A linear micro servo reads its position from two flat tracks on its circuit board. This part rides under the slider and connects one track to the other. 100,000 are needed a year.

From the board's top face, under the slider's middle, with x along the stroke:
- The slider's underside is 0.75 mm up and 4.2 mm long. A 0.5 mm stud at x −1.55 is to hold the part; a keel 1.8 × 0.5 mm, centred at x 0.3, reaches down past it.
- The tracks are 1.1 mm wide, centred at y ±0.9, with their tops 0.05 mm up.
- To stay on the tracks over the whole travel, contact must fall between x 0.35 and 1.95.
- The slider moves both ways at up to 68 mm/s, and lifts or rolls by about 0.1 mm at the contacts.
- Housing walls stand 3.0 mm apart.
- Contact must not break under vibration, nor wear the tracks quickly.

Contact that survives lift and vibration needs soft springs with a large preload. Phosphor bronze, 0.06 mm thick, gives both and conducts well. A progressive die stamps and forms it, and it is gold plated.

The flat root has a 0.6 mm hole for the stud. A tongue 1 mm wide surrounds the keel with 0.05 mm play, so one stud is enough to keep the part straight.

Two fingers run on each track, so one can bounce while the other conducts. Each is 0.26 mm wide and slopes down at 12°. The rounded knuckle touches at x 1.63, inside the allowed band, and the tip turns up by 30° so that it slides both ways.

The shape shown is the seated one. The die bends the fingers 7° further, or 0.38 mm at the knuckle. Over 3.2 mm of length that presses with about 18 mN, and a lift of 0.1 mm takes away only a quarter.

CAD program (build123d, mm):

```python
"""Wiper. Its origin lies on the board's top face, under the slider's middle."""

import math
from build123d import *

FOOT_H0 = 0.75
STUD_X, STUD_D = -1.55, 0.5
KEEL_X, KEEL_L, KEEL_W = 0.3, 1.8, 0.5
WIPER_T, WIPER_W, WIPER_X0, WIPER_ROOT_X = 0.06, 2.5, -2.05, -1.55
TONGUE_W, TONGUE_X1, FINGER_W, FINGER_GAP = 1, 1.5, 0.26, 0.12
WIPER_PLAY = 0.1  # round the stud and the keel
WIPER_BEND_X, WIPER_BEND_R, WIPER_SLOPE, WIPER_TIP_ANGLE, WIPER_TIP_L = -1.45, 0.3, 12, 30, 0.25
STRIP_T = 0.05  # ink, copper and mask together


def wiper_arm_length():
    """The straight of a finger between its two bends, such that the knuckle lies on the strip."""
    slope = math.radians(WIPER_SLOPE)
    drop = FOOT_H0 - WIPER_T - STRIP_T
    return (drop - (2 * WIPER_BEND_R + WIPER_T) * (1 - math.cos(slope))) / math.sin(slope)


FINGER_YS = [side * (WIPER_W / 2 - FINGER_W / 2 - k * (FINGER_W + FINGER_GAP)) for side in (-1, 1) for k in (0, 1)]

middle, radius = FOOT_H0 - WIPER_T / 2, WIPER_BEND_R + WIPER_T / 2
with BuildPart() as wiper:
    with BuildSketch(Plane.XY.offset(FOOT_H0)):
        with Locations((WIPER_X0, 0)):
            Rectangle(WIPER_ROOT_X - WIPER_X0, WIPER_W, align=(Align.MIN, Align.CENTER))
            Rectangle(TONGUE_X1 - WIPER_X0, TONGUE_W, align=(Align.MIN, Align.CENTER))
        with Locations((STUD_X, 0)):
            Circle((STUD_D + WIPER_PLAY) / 2, mode=Mode.SUBTRACT)
        with Locations((KEEL_X, 0)):
            SlotOverall(KEEL_L + WIPER_PLAY, KEEL_W + WIPER_PLAY, mode=Mode.SUBTRACT)
    extrude(amount=-WIPER_T)
    with BuildLine() as path:
        flat = Line((WIPER_ROOT_X, middle), (WIPER_BEND_X, middle))
        root = JernArc(flat @ 1, flat % 1, radius, -WIPER_SLOPE)
        arm = PolarLine(root @ 1, wiper_arm_length(), -WIPER_SLOPE)
        knuckle = JernArc(arm @ 1, arm % 1, radius, WIPER_SLOPE + WIPER_TIP_ANGLE)
        PolarLine(knuckle @ 1, WIPER_TIP_L, WIPER_TIP_ANGLE)
    with BuildSketch(*[Plane.XZ.offset(y) for y in FINGER_YS]):
        trace(path.line, WIPER_T)
    extrude(amount=FINGER_W / 2, both=True)

result = wiper.part
```
